This plate turns on a robot's swivel and carries its shoulder housing. Positions (x, y) in mm from the swivel axis.

Below: a ring 112 across enters 2 mm, with ten M5 screws on a 97 circle. On it lies a 0.4 steel disc, gripped outside 88, flexing 0.5 inside; a 62 hub clamps its centre, screwed from above. M8 buffer at (0, 74).

Above:
- drive wall: M8 at (±89, −15), (±104, −15); 6 mm dowels (±56, −15)
- end walls, outer faces y −95 and 220: M5 at x ±48, ±100, y −90, 215
- cover, 224 wide inside
- M8 bumpers (±46, −41)
- spring block: M6 at (90 ± 6.5, −68.5 ± 9.5)
- board: M3 at (−76 ± 29, 85 ± 51)
- glands: M25 (−26, 185), (82, 112); M32 (80, 178)
- M4 earths (60, 200), (−70, 158)

Tilt 230 N m, torque 100 N m. Thirty yearly.

Nearly everything in the shoulder bolts to this plate, so it is one flat piece of 6061, 224 × 315 mm to suit cover and end walls. It is milled in two set-ups, one for each face.

It is 15 mm thick, so the M8 screws and studs of drive wall, bumpers and buffer can go 12 mm deep or more, one and a half diameters.

Underneath, a 112 mm register 2.4 mm deep takes the ring's 2 mm and the 0.4 mm disc. Inside 88 mm the floor is cut 1.5 mm deeper, so the disc can flex. A 70 mm bore lets the hub's clamp and its screws in from above.

The ten M5 heads are sunk 6.5 mm, with 6.1 mm of plate left beneath them. At 230 N m the worst screw carries 4 × 230 / (10 × 0.097) = 950 N.

The drive wall's dowel holes are reamed from the top. The gland holes are threaded in the plate itself and need no nuts.

The model, in build123d:

```python
"""Turntable."""

import math
from collections import namedtuple
from build123d import *

G18 = 9.73  # G1/8, ISO 228
PITCH = {3: 0.5, 4: 0.7, 5: 0.8, 6: 1, 8: 1.25, G18: 0.907, 12: 1, 16: 1.5, 19: 1, 20: 1.5, 22: 1.5, 25: 1.5, 32: 1.5}
CLEAR = {3: 3.4, 4: 4.5, 5: 5.5, 6: 6.6, 8: 9}
SINK = {4: 8, 5: 10, 6: 11, 8: 15}
DRILL_POINT, LEAD_IN = 140, 0.5
PRESS = 0.02


def ring(diameter, angles):
    return [(diameter / 2 * math.cos(math.radians(a)), diameter / 2 * math.sin(math.radians(a))) for a in angles]


def evenly(count, first=0):
    return [first + k * 360 / count for k in range(count)]


def grid(xs, ys):
    return [(x, y) for x in xs for y in ys]


PIN_HOLE = 7.5
TABLE_EARTHS_AT = [(60, 200), (-70, 158)]
ROLLER_CIRCLE = 148
TABLE_SCREWS = ring(97, evenly(10))
TABLE_Z, TABLE_THICK, TABLE_SINK = 795, 15, 6.5
RING_D = 112
RING_BORE = 70
FLEX_Z = TABLE_Z + 2
FLEX_THICK = 0.4
FLEX_FREE = 88
FLEX_ROOM = 1.5
SWIVEL_BUFFER = (0, ROLLER_CIRCLE / 2)
HOUSING_HALF = 112
HOUSING_NEAR = -95
HOUSING_FAR = 220
CHEEK_THICK = 10
CHEEK_SCREWS_X = (-100, -48, 48, 100)
CHEEKS_Y = (HOUSING_NEAR + CHEEK_THICK / 2, HOUSING_FAR - CHEEK_THICK / 2)
DRIVE_CHEEK_Y = -6
DRIVE_CHEEK_THICK = 18
EAR_SCREWS_X, CHEEK_DOWELS_X = (-104, -89, 89, 104), (-56, 56)
EAR_Y = DRIVE_CHEEK_Y - DRIVE_CHEEK_THICK / 2
BUMPERS = grid((-46, 46), (-41,))
SPRING_Y = -68.5
ANCHOR_AT = (90, SPRING_Y)
ANCHOR_FEET = grid((-6.5, 6.5), (-9.5, 9.5))
WRIST_PORT, ELBOW_PORT, SUPPLY_PORT = (-26, 185), (82, 112), (80, 178)
BOARD_AT = (-76, 85)
BOARD_HOLES = grid((-51, 51), (-29, 29))
Conduit = namedtuple("Conduit", "d thread bore flats bend rise reach")
NW17, NW29 = Conduit(21.2, 25, 18, 30, 26, 34, 50), Conduit(34.5, 32, 27, 41, 35, 43, 60)
FLIP = Rot(180, 0, 0)
TABLE_EARTHS = [Pos(x, y, TABLE_THICK) * Rot(0, 0, 180) for x, y in TABLE_EARTHS_AT]
TABLE_BOARD = Pos(*BOARD_AT, TABLE_THICK) * Rot(0, 0, -90)
ON_BASE = (Align.CENTER, Align.CENTER, Align.MIN)
UNDER_TOP = (Align.CENTER, Align.CENTER, Align.MAX)


def above(spots, z):
    return [Pos(x, y, z) for x, y in spots]


def below(spots, z):
    return [Pos(x, y, z) * FLIP for x, y in spots]


def half_section(*corners):
    """Half the section of a turned piece from corners (diameter, z); a third number chamfers that corner."""
    points = [Vector(c[0] / 2, c[1]) for c in corners]
    outline = []
    for k, (point, corner) in enumerate(zip(points, corners)):
        neighbours = (points[k - 1], points[(k + 1) % len(points)])
        outline += [point + (n - point).normalized() * corner[2] for n in neighbours] if len(corner) > 2 else [point]
    with BuildSketch(Plane.XZ) as section:
        with BuildLine():
            Polyline(outline, close=True)
        make_face()
    return section.sketch


def blind_holes(places, d, depth):
    point = d / 2 / math.tan(math.radians(DRILL_POINT / 2))
    with Locations(*places):
        add(Solid.revolve(half_section((0, 0), (d, 0), (d, -depth), (0, -depth - point)).face(), 360, Axis.Z), mode=Mode.SUBTRACT)


def plain_holes(places, d, depth):
    with Locations(*places):
        Cylinder(d / 2, depth, align=UNDER_TOP, mode=Mode.SUBTRACT)


def tap_drill(thread):
    return round(thread - PITCH[thread] + 0.01, 1)


def tapped_holes(places, thread, depth):
    blind_holes(places, tap_drill(thread), depth + 3 * PITCH[thread])
    plain_holes(places, thread, depth)


def reamed_holes(places, d, depth):
    blind_holes(places, round(d) - 0.2, depth + 1)
    plain_holes(places, d, depth)


def sunk_holes(places, screw, sink, depth):
    plain_holes(places, CLEAR[screw], depth)
    plain_holes(places, SINK[screw], sink)


def seat(place, d, depth):
    """A bore with a lead-in."""
    plain_holes([place], d, depth)
    with Locations(place):
        Cone(d / 2, d / 2 + LEAD_IN, LEAD_IN, align=UNDER_TOP, mode=Mode.SUBTRACT)


flex_top = FLEX_Z + FLEX_THICK - TABLE_Z
with BuildPart() as table:
    with Locations((0, (HOUSING_NEAR + HOUSING_FAR) / 2)):
        Box(2 * HOUSING_HALF, HOUSING_FAR - HOUSING_NEAR, TABLE_THICK, align=ON_BASE)
    seat(FLIP, RING_D, flex_top)
    plain_holes([FLIP], FLEX_FREE, flex_top + FLEX_ROOM)
    Hole(RING_BORE / 2)
    sunk_holes(above(TABLE_SCREWS, TABLE_THICK), 5, TABLE_SINK, TABLE_THICK)
    plain_holes([Pos(*ANCHOR_AT) * p for p in below(ANCHOR_FEET, 0)], CLEAR[6], TABLE_THICK)
    plain_holes(below(grid(CHEEK_SCREWS_X, CHEEKS_Y), 0), CLEAR[5], TABLE_THICK)
    plain_holes(below([*grid(EAR_SCREWS_X, (EAR_Y,)), *BUMPERS, SWIVEL_BUFFER], 0), 8, TABLE_THICK)
    reamed_holes(above(grid(CHEEK_DOWELS_X, (EAR_Y,)), TABLE_THICK), 6 - PRESS, PIN_HOLE)
    plain_holes(below([WRIST_PORT, ELBOW_PORT], 0), NW17.thread, TABLE_THICK)
    plain_holes(below([SUPPLY_PORT], 0), NW29.thread, TABLE_THICK)
    tapped_holes([TABLE_BOARD * p for p in above(BOARD_HOLES, 0)], 3, 7)
    tapped_holes(TABLE_EARTHS, 4, 8)

result = table.part
```
